The welded cabinet frame of a wafer grinder has a horizontal member over the two front doors on its left side. Above it sits a fixed panel. Lengths are from the rear face of the front post, heights from the seam between doors and panel.

- It fills the 974.8 mm between two posts of 50.8 mm square tube, centred on the seam.
- Panel: M4 threads in its folded edge, 91 and 833 mm along, 13 mm up. No screw heads may show outside.
- Door lock: M4 threads at 432 and 492 mm, 13 mm down. Its 8 mm cable stem passes inward at 478 mm.
- One door's upper pivot block sits on the outer face, 934 mm along and 13 mm down.
- Two cross beams meet its inner side at 156 and 743 mm. They bring about 230 N from a ceiling and its air filter.
- Clean room, indoors.
- 30 a year.

Strength asks for little here. The ceiling's 230 N bends the member with about 25 N·m, which is 3 MPa in a 50.8 × 3 mm square tube. What needs the size is the outer face: it takes the panel's screws above the seam and the lock's below it, 26 mm apart, with 12.4 mm left to each edge. The posts are the same size, so the faces are flush and the corners weld simply.

The tube is S235, sawn to 974.8 mm and coated with the frame. The screws are put in from inside the cabinet. Each place has a 4.5 mm hole in the outer wall and an 8 mm hole opposite, through which head and key pass, so nothing shows outside. An 8.5 mm hole through both walls takes the lock's cable.

These holes are drilled from a template once the frame is welded. Drilled before, they would move with the weld's distortion.

The model, in build123d:

```python
"""Front lintel left.

Origin: the middle of the tube, 487.4 mm behind the front post's rear face and level with the seam. y points to the rear, z up; the outer face looks to -x.
"""

from typing import NamedTuple
from build123d import *

HALF_W, DEPTH, SKIRT_Z, ROOF_Z = 800, 2880, 70, 1800
SILL_Z, LINTEL_Z = 745, 1545  # seams under and over the windowed doors
FRONT_BAY, POST_BAY, GRIND_BAY, SERVICE_BAY, REAR_BAY = (1, 1025), (1025, 1077), (1077, 2208), (2208, 2535), (2535, DEPTH + 1)
ROOF_SEAMS = (0, FRONT_BAY[1], 1546, SERVICE_BAY[1])
SHEET = 1.9
GAP = 2
PANEL_DEEP = 25
ROW = 12
TUBE, TUBE_WALL, TUBE_R = 50.8, 3, 4.5  # frame
FASCIA_DEEP = 57.15
HEADER_X = 489
LOAD_Z = 900
ADD, CUT = Mode.ADD, Mode.SUBTRACT
X, Y, Z = Vector(1, 0, 0), Vector(0, 1, 0), Vector(0, 0, 1)
SIDES = (1, -1)
FLIP = Rot(180, 0, 0)
PITCH = {3: 0.5, 4: 0.7, 5: 0.8, 6: 1, 8: 1.25, 10: 1.5, 12: 1.75, 16: 2, 20: 2.5}
CLEAR = {3: 3.4, 4: 4.5, 5: 5.5, 6: 6.6, 8: 9, 10: 11, 12: 13.5, 16: 17.5, 20: 22}
HEAD = {3: 5.5, 4: 7, 5: 8.5, 6: 10, 8: 13, 10: 16, 12: 18, 16: 24, 20: 30}


def datum(origin, x_dir, z_dir):
    return Location(Plane(origin, x_dir=x_dir, z_dir=z_dir))


def spot(at, point=(0, 0, 0)):
    return (at * Pos(Vector(point))).position


def heading(at, way):
    return spot(at, way) - at.position


def grid(xs, ys, zs):
    return [(x, y, z) for x in xs for y in ys for z in zs]


def pair(half, middle=0):
    return middle - half, middle + half


def along_x(sketch, x0, x1, mode=ADD):
    """Extrudes a sketch in (y, z)."""
    extrude(Plane.YZ.offset(x0) * sketch, x1 - x0, dir=X, mode=mode)


def along_y(sketch, y0, y1, mode=ADD):
    """Extrudes a sketch in (x, z)."""
    extrude(Plane.XZ.offset(-y0) * sketch, y1 - y0, dir=Y, mode=mode)


def along_z(sketch, z0, z1, mode=ADD):
    """Extrudes a sketch in (x, y)."""
    extrude(Plane.XY.offset(z0) * sketch, z1 - z0, dir=Z, mode=mode)


def drill(spots, way, d, start, end, pointed=False):
    with Locations(*[Plane(Vector(p) + way * end, z_dir=way).location for p in spots]):
        Cylinder(d / 2, end - start, align=(Align.CENTER, Align.CENTER, Align.MAX), mode=CUT)
        if pointed:
            Cone(d / 2, 0, 0.3 * d, align=(Align.CENTER, Align.CENTER, Align.MIN), mode=CUT)


def thread(d, a, b, male=False, pitch=None):
    return {"male": male, "d": d, "pitch": pitch or PITCH[d], "from": [round(v, 3) for v in a], "to": [round(v, 3) for v in b]}


class Screws(NamedTuple):
    """A pattern of cap screws: the heads bear at spots, the shanks point along way and pass through grip before their thread."""
    d: int
    length: int
    grip: float
    spots: list
    way: Vector = -Z

    def moved(self, at):
        return self._replace(spots=[spot(at, p) for p in self.spots], way=heading(at, self.way))

    def clear(self, sink=0):
        drill(self.spots, self.way, CLEAR[self.d], 0, self.grip)
        if sink:
            drill(self.spots, self.way, HEAD[self.d] + (1 if self.d < 8 else 2), -sink, 0)

    def tap(self, through=0):
        drill(self.spots, self.way, self.d, self.grip, self.grip + through if through else self.length + 3 * PITCH[self.d])

    def threads(self):
        return [thread(self.d, Vector(p) + self.way * self.grip, Vector(p) + self.way * (self.length + 2 * PITCH[self.d])) for p in self.spots]


FRAME_IN = HALF_W - PANEL_DEEP - TUBE


def tube_section():
    with BuildSketch() as section:
        RectangleRounded(TUBE, TUBE, TUBE_R)
        RectangleRounded(TUBE - 2 * TUBE_WALL, TUBE - 2 * TUBE_WALL, TUBE_R - TUBE_WALL, mode=CUT)
    return section.sketch


PORT_Z = (-820, 490)
FRAME_X, FRAME_REAR, FRAME_TOP = FRAME_IN + TUBE / 2, DEPTH - PANEL_DEEP, ROOF_Z - SHEET
LOWER, MIDDLE, UPPER, FULL = (SKIRT_Z, SILL_Z - GAP / 2), (SILL_Z + GAP / 2, LINTEL_Z - GAP / 2), (LINTEL_Z + GAP / 2, ROOF_Z), (SKIRT_Z, ROOF_Z)
WINDOW_Z, WINDOW_R, WINDOW_MARGINS = (985, 1427), 30, (70, 135)  # margins at the hinge and at the latch
PIVOT = 8
STAY_IN = 6
TOWER = (-742, 50)
EYE_Y = 2715


class Cover(NamedTuple):
    """Between two seams along a side (or across the rear), and two heights. hinge: -1 or 1, the end that a door turns on."""
    span: tuple
    zs: tuple
    hinge: int = 0
    deep: float = PANEL_DEEP

    @property
    def w(self):
        return self.span[1] - self.span[0] - GAP

    @property
    def h(self):
        return self.zs[1] - self.zs[0]

    def up(self, z):
        return z - sum(self.zs) / 2

    def on_side(self, s):
        return datum((s * HALF_W, sum(self.span) / 2, sum(self.zs) / 2), s * Y, s * X)

    def on_rear(self):
        return datum((sum(self.span) / 2, DEPTH, sum(self.zs) / 2), -X, Y)

    def from_latch(self, far):
        return self.hinge * (far - self.w / 2)

    def screws(self):
        xs = [0] if self.w < 100 else pair(self.w / 2 - (125 if self.w < 600 else 140))
        return Screws(4, 8, TUBE_WALL, grid(xs, pair(self.h / 2 - ROW), [-self.deep - TUBE_WALL]), Z)

    def pegs(self):
        return [Pos(x, self.h / 2 - ROW, -self.deep) for x in pair(self.w / 2 - 130)]

    def keeper(self):
        """The screw, put in from inside, that keeps a lift-off panel on its pegs"""
        return Screws(4, 8, TUBE_WALL, [(100 if self is HEADER else 0, self.h / 2 - ROW, -self.deep - TUBE_WALL)], Z)

    def pivots(self):
        return [Pos(self.hinge * (self.w / 2 - PIVOT), y, -PIVOT) * Rot(0, 0, 90 + 90 * self.hinge) for y in pair(self.h / 2 - ROW)]

    def from_pivot(self, far):
        """A point on the line of the stay, on the door's bottom fold."""
        return Vector(self.hinge * (self.w / 2 - PIVOT - far), SHEET - self.h / 2, -PIVOT - STAY_IN)

    def window(self, more=0):
        wide = self.w - sum(WINDOW_MARGINS)
        return wide + 2 * more, WINDOW_Z[1] - WINDOW_Z[0] + 2 * more, WINDOW_R + more, [(self.from_latch(WINDOW_MARGINS[1] + wide / 2), self.up(sum(WINDOW_Z) / 2))]


INTERLOCK_SCREWS, INTERLOCK_STEM = Screws(4, 12, TUBE_WALL, grid(pair(30), [0], [-TUBE_WALL]), Z), 8
INTERLOCK_LEAD = Pos(16, 0, -TUBE - 2) * FLIP
VENT_PANEL, DIAL_PANEL, POST_STRIP, END_PANEL = Cover(FRONT_BAY, UPPER), Cover(GRIND_BAY, UPPER), Cover(POST_BAY, FULL), Cover(REAR_BAY, FULL)
FRONT_SKIRT, GRIND_SKIRT = Cover(FRONT_BAY, LOWER), Cover(GRIND_BAY, LOWER)
HEADER = Cover(pair(HEADER_X), (LOAD_Z + PORT_Z[1] + GAP, ROOF_Z), deep=FASCIA_DEEP)
HEADER_AT = datum((0, -FASCIA_DEEP, sum(HEADER.zs) / 2), X, -Y)


class Doorway(NamedTuple):
    """An opening of the frame, the span of its gasket's lip, and where its interlock sits: behind a pair of doors, at their meeting edges."""
    name: str
    span: tuple
    zs: tuple
    lip: tuple
    switch: float
    paired: bool = True

    def on(self, s):
        """On the frame's outer face, under the interlock; s is 0 for the rear. On the left it is turned over."""
        z = sum(self.zs) / 2
        return datum((s * (HALF_W - PANEL_DEEP), self.switch, z), Y, s * X) if s else datum((0, FRAME_REAR, z), -X, Y)

    def interlock(self, s):
        top = MIDDLE[1] if self.zs == BETWEEN_RAILS else ROOF_Z
        return Pos(0, 0, top - ROW - sum(self.zs) / 2) * self.on(s)


GASKET_IN = 29
BETWEEN_RAILS, FULL_OPENING = (SILL_Z + TUBE / 2, LINTEL_Z - TUBE / 2), (SKIRT_Z + TUBE, FRAME_TOP - TUBE)
SIDE_DOORWAYS = [
    Doorway("Front", (TUBE, (sum(POST_BAY) - TUBE) / 2), BETWEEN_RAILS, (TUBE, FRONT_BAY[1] - GASKET_IN), sum(FRONT_BAY) / 2),
    Doorway("Grinder", ((sum(POST_BAY) + TUBE) / 2, GRIND_BAY[1] - TUBE / 2), BETWEEN_RAILS, (GRIND_BAY[0] + GASKET_IN, GRIND_BAY[1] - GASKET_IN), sum(GRIND_BAY) / 2),
    Doorway("Service", (SERVICE_BAY[0] + TUBE / 2, SERVICE_BAY[1] - TUBE / 2), FULL_OPENING, (SERVICE_BAY[0] + TUBE / 2, SERVICE_BAY[1] - GASKET_IN), SERVICE_BAY[0] + 100, False),
]
REAR_DOORWAY = Doorway("Rear", pair(FRAME_IN), FULL_OPENING, pair(FRAME_IN), 0)
DOORWAYS = [(way, s) for s in SIDES for way in SIDE_DOORWAYS] + [(REAR_DOORWAY, 0)]
ROOF_AT = Pos(0, 0, FRAME_TOP)
ROOF_KEEPERS = {bay: Screws(4, 5, TUBE_WALL, grid((*pair(ROW), *pair(FRAME_X)), [y], [-TUBE_WALL]), Z) for bay, y in ((1, 1290), (2, 1960))}
FASCIA_H = ROOF_Z - SKIRT_Z
FASCIA_AT = datum((0, -FASCIA_DEEP, sum(FULL) / 2), X, -Y)
WINGS_AT = [FASCIA_AT, FASCIA_AT * Rot(0, 0, 180)]
WING_SCREWS = Screws(6, 16, TUBE_WALL, grid([FRAME_X], (-690, 0, 690), [0]) + grid([545], pair(FASCIA_H / 2 - 26), [0]), Z).moved(Pos(0, 0, -FASCIA_DEEP - TUBE_WALL))
POST_YS = (TUBE / 2, sum(POST_BAY) / 2, *SERVICE_BAY, FRAME_REAR - TUBE / 2)
BULKHEAD_Y = POST_YS[3] + TUBE / 2
BULKHEAD_T = 4.76
PLATE_Y = BULKHEAD_Y + BULKHEAD_T  # its face in the cabinet
BULKHEAD_SCREWS = Screws(6, 12, BULKHEAD_T, grid(pair(FRAME_X), [PLATE_Y], (200, 935, 1670)), -Y)
FFU_D = 575
CEILING_Z = LINTEL_Z + TUBE / 2
FFU_AT = Pos(0, 500, CEILING_Z + SHEET)
LOW_Z, TOP_Z = SKIRT_Z + TUBE / 2, FRAME_TOP - TUBE / 2
ROOF_BEAM_YS = (POST_YS[0], ROOF_SEAMS[1] - 10, ROOF_SEAMS[2], *POST_YS[2:4])
FOOT_X, FOOT_YS, FLOOR_BEAM_Y, BOSS_D = 640, (250, POST_YS[3]), 530, 31.75


def across(*places):
    return X, 2 * FRAME_IN, [(0, y, z) for y, z in places]


def upright(*ys):
    return Z, TOP_Z - LOW_Z - TUBE, grid((FRAME_X, -FRAME_X), ys, [(LOW_Z + TOP_Z) / 2])


def between(ys, z, x=0):
    return Y, ys[1] - ys[0] - TUBE, [(x, sum(ys) / 2, z)]


def handed(name, ys, z):
    return {f"{name} {side}": between(ys, z, s * FRAME_X) for s, side in zip(SIDES, ("right", "left"))}


WHOLE = (-TUBE / 2, FRAME_REAR + TUBE / 2)
MEMBERS = {
    **handed("Bottom rail", WHOLE, LOW_Z),
    "Front sill": across((POST_YS[0], LOW_Z)),
    "Foot beam": across(*[(y, LOW_Z) for y in FOOT_YS]),
    "Front post": upright(POST_YS[0]),
    "Post": upright(POST_YS[1], POST_YS[2], POST_YS[4]),
    "Bulkhead post": upright(POST_YS[3]),
    **handed("Front waist rail", POST_YS[0:2], SILL_Z),
    **handed("Grinder waist rail", POST_YS[1:3], SILL_Z),
    **handed("Front lintel", POST_YS[0:2], LINTEL_Z),
    **handed("Grinder lintel", POST_YS[1:3], LINTEL_Z),
    **handed("Top rail", WHOLE, TOP_Z),
    "Cross beam": across((FLOOR_BEAM_Y, LOW_Z), (POST_YS[4], LOW_Z), (POST_YS[0], LOAD_Z + PORT_Z[1]), *[(y, LINTEL_Z) for y in pair(FFU_D / 2 + 6, FFU_AT.position.Y)], *[(y, TOP_Z) for y in ROOF_BEAM_YS[1:]]),
    "Front head beam": across((POST_YS[0], TOP_Z)),
    "Rear head beam": across((POST_YS[4], TOP_Z)),
    "Front roof beam": between(ROOF_BEAM_YS[0:2], TOP_Z),
    "Middle roof beam": between(ROOF_BEAM_YS[1:3], TOP_Z),
    "Grinder roof beam": between(ROOF_BEAM_YS[2:4], TOP_Z),
}
BOSSES = grid(pair(FOOT_X), FOOT_YS, [LOW_Z]) + grid(pair(FRAME_X), [EYE_Y], [TOP_Z])


def through_frame():
    """The screws whose heads lie inside a tube of the frame; the wall behind has a hole for head and key. They are drilled in the welded frame, from templates."""
    patterns = [WING_SCREWS.moved(at) for at in WINGS_AT] + [HEADER.keeper().moved(HEADER_AT)] + [screws.moved(ROOF_AT) for screws in ROOF_KEEPERS.values()]
    patterns += [INTERLOCK_SCREWS.moved(way.interlock(s)) for way, s in DOORWAYS]
    for s in SIDES:
        patterns += [c.screws().moved(c.on_side(s)) for c in (VENT_PANEL, DIAL_PANEL, POST_STRIP, END_PANEL)]
        patterns += [c.keeper().moved(c.on_side(s)) for c in (FRONT_SKIRT, GRIND_SKIRT)]
    return patterns


def in_member(axis, long, middle, point):
    off = Vector(point) - Vector(middle)
    return all(abs(off.dot(way)) < (long if way == axis else TUBE) / 2 + 0.1 for way in (X, Y, Z))


name = "Front lintel left"

axis, long, (middle, *_) = MEMBERS[name]
home = Pos(-Vector(middle))
with BuildPart() as tube:
    (along_x if axis == X else along_y if axis == Y else along_z)(tube_section(), *pair(long / 2))
    for screws in through_frame():
        if spots := [p for p in screws.spots if in_member(axis, long, middle, p)]:
            screws._replace(spots=spots).moved(home).clear(TUBE)
    for stem in (way.interlock(s) * INTERLOCK_LEAD for way, s in DOORWAYS):
        if in_member(axis, long, middle, spot(stem, -TUBE / 2 * Z)):
            drill([spot(home * stem)], heading(stem, -Z), INTERLOCK_STEM + 0.5, 0, 2 * TUBE)
    for points, way, d, reach in ((BOSSES, Z, BOSS_D + 0.25, pair(TUBE)), ([(*TOWER, FRAME_TOP)], -Z, 12, (0, 10)), ([(x, BULKHEAD_Y, z) for x, _, z in BULKHEAD_SCREWS.spots], -Y, 6, (0, 10))):
        if spots := [spot(home, p) for p in points if in_member(axis, long, middle, p)]:
            drill(spots, way, d, *reach)

result = tube.part
```
